Floor plate of a 45 kg indoor robot; 300 a year. Positions in mm from its centre (x across, y ahead), mirrored into all quadrants unless marked *.

- Castors below: M6 on 48 squares at 118, 136.
- M6 screws from below: posts 160, 118; rods 139, 45.
- M4 screws from above: 217, 96; 61, 195±5; 175, 104±5.
- M4 threads: 28.4, 209.1; 178.1, 131.8; *±99, 45; *±99, −85; *±48, 188.
- M3 threads: 99±14, 194; 201, 108±14, with 7 mm sockets midway; *lamps at −108 and −36, y 34 and 70, repeated at half a turn.
- *Speaker 0, 145: 48 opening, M3 on a 42 square.
- *Grommet hole 12 at 40, 124.
- Moving through it: tyres 45 × 165 at x 183; axle clamps 48 wide from x 118; motor leads 7 thick at x 94.
- Skirt inside: radius 233 ahead and behind.
- Wheel covers at the sides: open backs at x 209, screwed to posts under 217, 96.
- Load: 375 N on one castor pair, up to 156 from the axle.

The plate is flat with many holes, so it is laser-cut. The worst section is at the axle, where the openings for the motor leads leave 180 mm. If the plate carried the castor load alone, 375 × 156 / (180 × 4² / 6) = 122 MPa. That suits 4 mm S235, which yields at 235. Aluminium of the same thickness would bend three times as far.

Four millimetres also give M4 nearly six turns of thread, so the small holes are tapped directly. M6 would have only four turns, so the castors get pressed-in nuts in 8.7 mm holes.

The outline is a circle of radius 225 with ears where posts, sensors and skirt screws lie further out. The wheel openings leave 3 mm beside the tyre and 5 mm before and behind it. The axle clamps have 2 mm each side. Powder coating protects the steel, with the threads masked.

The part in FreeCAD (millimetres):

```python
"""Chassis plate."""

import math
import FreeCAD as App
import Part
from FreeCAD import Vector

COVER_X = 209  # back of the wheel cover
COVER_FOOT = (96, 8)  # screws in the wheel cover's sole, from its middle and its back
CASTOR_HX = 48  # bolt holes apart, along the castor's top plate
CASTOR_HY = 48  # bolt holes apart, along its width
ROLLER_HUB = (6, 10, 12)  # bore, diameter and length of the bearing's inner ring
LEG = (10, 20, 65)  # flat bar under the chassis; its end clears a sill
SPEAKER_CUT = 48  # cut-out
SPEAKER_PITCH = 42  # between the screw holes, both ways
WHEEL_R = 82.5
WHEEL_W = 45
TRACK = 366
AXLE_END = 118
CHASSIS_R = 225
CHASSIS_T = 4
ROD_X = 139
ROD_Y = 45
CAP = (34, 48, 20)
STRAP_X = 99  # of its screws
STRAPS = [(0, 45), (0, -85)]  # between the motors' leads and the castors
UV_X = 64  # the front lamp lights the left half of the floor between the tyres, the rear lamp the right half
UV_Y = 52
UV_LEDS = (12, 12)  # count and pitch on each board
UV_ROW_X = UV_LEDS[0] * UV_LEDS[1] / 2 - UV_X  # the two rows meet on the robot's middle line
SPEAKER_Y = 145
BLOCK_SEATS = ((28.4, 209.1, 7.1), (178.1, 131.8, 48))  # screw and the angle of the skirt there, one quarter
CLIFF_SOCKET = (7, 10)  # on the sensor's back; it stands up through the chassis
CLEAR = {3: 3.4, 4: 4.5, 5: 5.5, 6: 6.6}  # ISO 273 medium
CLINCH_HOLE = {3: 4.2, 4: 5.4, 6: 8.7}
Z = Vector(0, 0, 1)


def corners(x, y, x0=0, y0=0):
    return [(x0 + x, y0 + y), (x0 - x, y0 + y), (x0 - x, y0 - y), (x0 + x, y0 - y)]


def place_at(x, y, angle):
    return App.Placement(Vector(x, y, 0), App.Rotation(Z, angle))


def placed(places, holes):
    points = [place.multVec(Vector(u, v, 0)) for place in places for u, v in holes]
    return [(p.x, p.y) for p in points]


CASTORS = corners(118, 136)  # as far out as their swing allows inside the skirt
CASTOR_BOLTS = [p for x, y in CASTORS for p in corners(CASTOR_HX / 2, CASTOR_HY / 2, x, y)]
ROLLERS = corners(72, 195) + corners(186, 104)
LEGS = [(x - math.copysign(LEG[0] + ROLLER_HUB[2], x) / 2, y) for x, y in ROLLERS]
LEG_HOLES = [(0, 5), (0, -5)]
LEG_SCREWS = [(x + u, y + v) for x, y in LEGS for u, v in LEG_HOLES]
OUTER_POSTS = corners(160, 118)  # on the chassis and the filter deck
RODS = [(s * ROD_X, y) for s in (1, -1) for y in (ROD_Y, -ROD_Y)]
STRAP_SCREWS = [(s * STRAP_X, y) for _, y in STRAPS for s in (1, -1)]
UV_HOLES = corners(36, 18, UV_ROW_X)
UV_MODULES = [place_at(-UV_X, UV_Y, 180), place_at(UV_X, -UV_Y, 0)]
UV_SCREWS = placed(UV_MODULES, UV_HOLES)
CHASSIS_WAY = (40, 124)
CLIFFS = corners(99, 194) + corners(201, 108)  # ahead of each castor, and ahead and outboard of each tyre, both ways
CLIFF_PLACES = [place_at(x, y, 90 * (k // 4)) for k, (x, y) in enumerate(CLIFFS)]
CLIFF_HOLES = [(14, 0), (-14, 0)]
CLIFF_SCREWS = placed(CLIFF_PLACES, CLIFF_HOLES)
SPEAKER_SCREWS = corners(SPEAKER_PITCH / 2, SPEAKER_PITCH / 2, 0, SPEAKER_Y)
LIDAR_FEET = [(48, 188), (-48, 188)]
SKIRT_SCREWS = [p for x, y, _ in BLOCK_SEATS for p in corners(x, y)]
COVER_POSTS = corners(COVER_X + COVER_FOOT[1], COVER_FOOT[0])
SMALL_WAY = (12, 8, 16)
CHASSIS_TAPS = {3: UV_SCREWS + CLIFF_SCREWS + SPEAKER_SCREWS, 4: SKIRT_SCREWS + LIDAR_FEET + STRAP_SCREWS}


def circle(r, x=0, y=0):
    return Part.Wire(Part.Circle(Vector(x, y, 0), Z, r).toShape())


def slot(a, b, width):
    """A round-ended face; a and b are the centres of its ends."""
    along = (b - a).normalize() * (width / 2)
    side = Vector(-along.y, along.x, 0)
    return Part.Face(Part.Wire([
        Part.LineSegment(a - side, b - side).toShape(),
        Part.Arc(b - side, b + along, b + side).toShape(),
        Part.LineSegment(b + side, a + side).toShape(),
        Part.Arc(a + side, a - along, a - side).toShape(),
    ]))


def notch(inner, width, r):
    """A face from x = inner outwards, with its inner corners rounded."""
    outer, y = inner + 200, width / 2
    k = r * (1 - math.sqrt(0.5))
    return Part.Face(Part.Wire([
        Part.LineSegment(Vector(outer, -y, 0), Vector(outer, y, 0)).toShape(),
        Part.LineSegment(Vector(outer, y, 0), Vector(inner + r, y, 0)).toShape(),
        Part.Arc(Vector(inner + r, y, 0), Vector(inner + k, y - k, 0), Vector(inner, y - r, 0)).toShape(),
        Part.LineSegment(Vector(inner, y - r, 0), Vector(inner, r - y, 0)).toShape(),
        Part.Arc(Vector(inner, r - y, 0), Vector(inner + k, k - y, 0), Vector(inner + r, -y, 0)).toShape(),
        Part.LineSegment(Vector(inner + r, -y, 0), Vector(outer, -y, 0)).toShape(),
    ]))


def border(faces):
    """The wires around a group of joined faces."""
    edges = [e for f in faces for e in f.Edges]
    rim = [e for e in edges if sum(e.isSame(other) for other in edges) == 1]
    return [Part.Wire(loop) for loop in Part.sortEdges(rim)]


def plate(outline, t, *holes):
    """A flat piece on z = 0; each entry of holes is a diameter and its places."""
    wires = outline + [circle(d / 2, x, y) for d, places in holes for x, y in places]
    face = Part.makeFace(wires, "Part::FaceMakerBullseye").Faces[0]
    return face.extrude(Vector(0, 0, t))


disc = Part.Face(circle(CHASSIS_R))
for inner, width in ((TRACK / 2 - WHEEL_W / 2 - 3, 2 * WHEEL_R + 10), (COVER_X - 4, 2 * CHASSIS_R), (AXLE_END - 2, CAP[1] + 4), (AXLE_END - 28, 16)):
    # for wheel, cover, axle cap and motor cable
    opening = notch(inner, width, 4)
    disc = disc.cut(opening).cut(opening.rotated(Vector(0, 0, 0), Z, 180))

lugs = [slot(Vector(0.8 * x, 1.08 * y, 0), Vector(x, y, 0), 16) for x, y in COVER_POSTS]
lugs += [Part.Face(circle(12, x, y)) for x, y in corners(*BLOCK_SEATS[1][:2])]
lugs += [slot(place.multVec(Vector(-14, 0, 0)), place.multVec(Vector(14, 0, 0)), 14) for place in CLIFF_PLACES]
outline = border(disc.multiFuse(lugs).Faces)

result = plate(outline, CHASSIS_T, (CLINCH_HOLE[6], CASTOR_BOLTS), (CLEAR[6], OUTER_POSTS + RODS), (CLEAR[4], COVER_POSTS + LEG_SCREWS), (SMALL_WAY[0], [CHASSIS_WAY]),
               (SPEAKER_CUT, [(0, SPEAKER_Y)]), (CLIFF_SOCKET[0] + 1, CLIFFS), *CHASSIS_TAPS.items())
Part.show(result)
```
